Each shin of a small walking robot is closed by two covers that meet at its middle plane, z = 0; this one faces the robot's right on both legs, which makes 100,000 a year. With x down from the knee axis and y forward, the frame offers M2 threads at (30.5, ±6) in collars that end at z = 20.5. The thigh folds back by 120° about the knee, its rear 16 mm from its own middle line, and at x = 61 an ankle fork 20 mm wide, with its outer face at z = 23.5, swings 60° both ways. On the left leg the other leg's half of the robot begins at z = 29, and the opposite cover has a moulding gate on its rear edge at x = 36.5 that may leave a small stub.

The cover carries no load but must stay out of two moving joints. I mould it in PC-ABS with a 1.6 mm wall, 27 mm high, which leaves 2 mm to the leg's boundary.

At the knee it ends on a slanted line that keeps at least 17 mm from the folded thigh's middle, 1 clear of its rear. That line meets the cover's middle 20 mm below the axis; the front edge reaches higher than the rear.

At the ankle only the side walls stop short. The roof runs on to about x = 76 and hides the fork, with at least 0.3 mm between them. Both cuts lean 3°, so the mould needs no slides there.

Two bosses, 7.4 across, stand on the threaded collars. Their wells sink the screw heads and leave a 1.7 mm floor to clamp on. A pocket in the rear edge, 5 by 0.6 mm, takes the opposite cover's gate stub.

The part in CadQuery (millimetres):

```python
"""Shin cover A."""

import math
import cadquery as cq

SHIN = 61
RANGES = {"knee": (0, 120)}
CLEAR = 2.3
RECESS_D = 4.6
TAP_COLLAR = 1
FACE = 18  # middle to the inside of the frame's plates, which carry the threads
FORK = 22  # middle to the inside of the ankle fork
DRAFT = 0.6
SHEET = 1.5
SHIN_SCREWS = [(SHIN / 2, -6), (SHIN / 2, 6)]
LIMB_WALL = 1.6
SMALL_SHUT_OFF = 3
GATE_POCKET = (5, 0.6)  # width and depth of the pocket that takes the vestige of a neighbour's gate in a seam
WELL_D, WELL_FLOOR = 7.4, 1.7  # bosses that sink a screw's head
COVER_H, COVER_EDGE = 27, 7.5  # limb covers: height over the seam, and of the rounded edge
SHIN_RIM = [(-12, 0), (-6, 14), (8, 19), (22, 19), (36, 18), (50, 18), (62, 17), (73, 12), (78, 0), (73, -12), (62, -17), (50, -17), (36, -19), (22, -19), (8, -18), (-6, -14)]
SHIN_TOP = [(-4, 0), (0, 7), (9, 10), (22, 9), (36, 6), (50, 9), (61, 11), (69, 8), (72, 0), (69, -8), (61, -11), (50, -9), (36, -7), (22, -9), (9, -10), (0, -7)]
COVER_SEAT = FACE + SHEET + TAP_COLLAR
FORK_ROOF = FORK + SHEET + 0.3
KNEE_CLEAR = 17.5  # folded thigh's middle to the knee cut, whose lean brings it to 17.1 at the roof
SHIN_GATES = {"A": 43, "B": 36.5}


def posts(points, d, z0, z1, draft=0.0):
    """Round posts or holes, d across at z0, that narrow by the draft toward z1."""
    height = z1 - z0
    if draft:
        post = cq.Solid.makeCone(d / 2, d / 2 - height * math.tan(math.radians(draft)), height)
    else:
        post = cq.Solid.makeCylinder(d / 2, height)
    return cq.Workplane("XY", origin=(0, 0, z0)).pushPoints(points).eachpoint(lambda loc: post.moved(loc), True)


FAR = 70


def ring(points, z=0.0):
    edge = cq.Edge.makeSpline([cq.Vector(x, y, z) for x, y in points], periodic=True, parameters=list(range(len(points) + 1)))
    return cq.Wire.assembleEdges([edge])


def drawn_in(points, by):
    """A clockwise outline, made smaller all round."""
    along = [cq.Vector(*points[(k + 1) % len(points)]) - cq.Vector(*points[k - 1]) for k in range(len(points))]
    return [(x + by * t.y / t.Length, y - by * t.x / t.Length) for (x, y), t in zip(points, along)]


def pillow(rim, top, height, edge, wall=0.0):
    """A cover that rises with draft from the outline rim and rounds over to the flat outline top. With wall: the room inside it."""
    side, slope = height - edge, math.tan(math.radians(1))
    top, waist = drawn_in(top, wall / 5), drawn_in(rim, wall + side * slope)
    turns = [math.radians(a) for a in range(0, 85, 12)]
    crown = []
    for t in turns:
        f = (1 - math.cos(t) + 0.04 * t) / (1 - math.cos(turns[-1]) + 0.04 * turns[-1])
        outline = [(x + (u - x) * f, y + (v - y) * f) for (x, y), (u, v) in zip(waist, top)]
        crown.append(ring(outline, side + (edge - wall) * math.sin(t) / math.sin(turns[-1])))
    foot = ring(drawn_in(rim, wall), -1 if wall else 0)
    lower = cq.Workplane(obj=cq.Solid.makeLoft([foot, crown[0]], True)).faces("not >Z")
    upper = cq.Workplane(obj=cq.Solid.makeLoft(crown)).faces("not <Z")
    shell = cq.Shell.makeShell([*lower.vals(), *upper.vals()])
    return cq.Workplane(obj=cq.Solid.makeSolid(shell).fix())


def inward(points, by):
    """The corners of a polygon, anticlockwise, with each side moved in."""
    corners = [complex(*p) for p in points]
    if sum((a.conjugate() * b).imag for a, b in zip(corners, [*corners[1:], corners[0]])) < 0:
        corners.reverse()
    normals = [1j * (b - a) / abs(b - a) for a, b in zip(corners, [*corners[1:], corners[0]])]
    moved = [p + by * (m + n) / (1 + (m * n.conjugate()).real) for p, m, n in zip(corners, [normals[-1], *normals], normals)]
    return [(p.real, p.imag) for p in moved]


def prism(points, z0, z1, draft, inset=0.0):
    """An outline from z0 to z1, narrowing by the draft."""
    ends = []
    for z in (z0, z1):
        outline = inward(points, inset + abs(z - z0) * math.tan(math.radians(draft)))
        ends.append(cq.Wire.makePolygon([cq.Vector(x, y, z) for x, y in outline], close=True))
    return cq.Workplane(obj=cq.Solid.makeLoft(ends, True))


# what the next links sweep
fold = math.radians(180 - RANGES["knee"][1])
rear, front = ((KNEE_CLEAR / math.sin(fold) - y / math.tan(fold), y) for y in (-21, 40))
knee = [(rear[0], -40), rear, front, (-30, 40), (-30, -40)]
ankle = [(SHIN - 7, 40), (SHIN - 16, -40), (SHIN + 40, -40), (SHIN + 40, 40)]

# pocket for the opposite cover's gate
x, (wide, deep) = SHIN_GATES["B"], GATE_POCKET
spread = (deep + 1) * math.tan(math.radians(SMALL_SHUT_OFF))
pocket = (
    cq.Workplane("XZ")
    .polyline([
        (x - wide / 2, deep),
        (x + wide / 2, deep),
        (x + wide / 2 + spread, -1),
        (x - wide / 2 - spread, -1),
    ])
    .close()
    .extrude(FAR)
)

# the skin, with screws sunk from the outside, down to a floor that bears at the seat
skin = (
    pillow(SHIN_RIM, SHIN_TOP, COVER_H, COVER_EDGE)
    .cut(posts(SHIN_SCREWS, RECESS_D, COVER_SEAT + WELL_FLOOR, FAR, -DRAFT))
    .cut(posts(SHIN_SCREWS, CLEAR, COVER_SEAT - 0.5, COVER_SEAT + WELL_FLOOR))
)

# the room, with bosses left standing from its roof down to the seat
room = (
    pillow(SHIN_RIM, SHIN_TOP, COVER_H, COVER_EDGE, LIMB_WALL)
    .cut(posts(SHIN_SCREWS, WELL_D, COVER_SEAT, FAR, -DRAFT))
    .union(prism(knee, COVER_H + 1, -2, -SMALL_SHUT_OFF, inset=0.45))
    .union(prism(ankle, FORK_ROOF, -2, -SMALL_SHUT_OFF, inset=0.45))
    .union(pocket)
)

result = skin.cut(room)
```
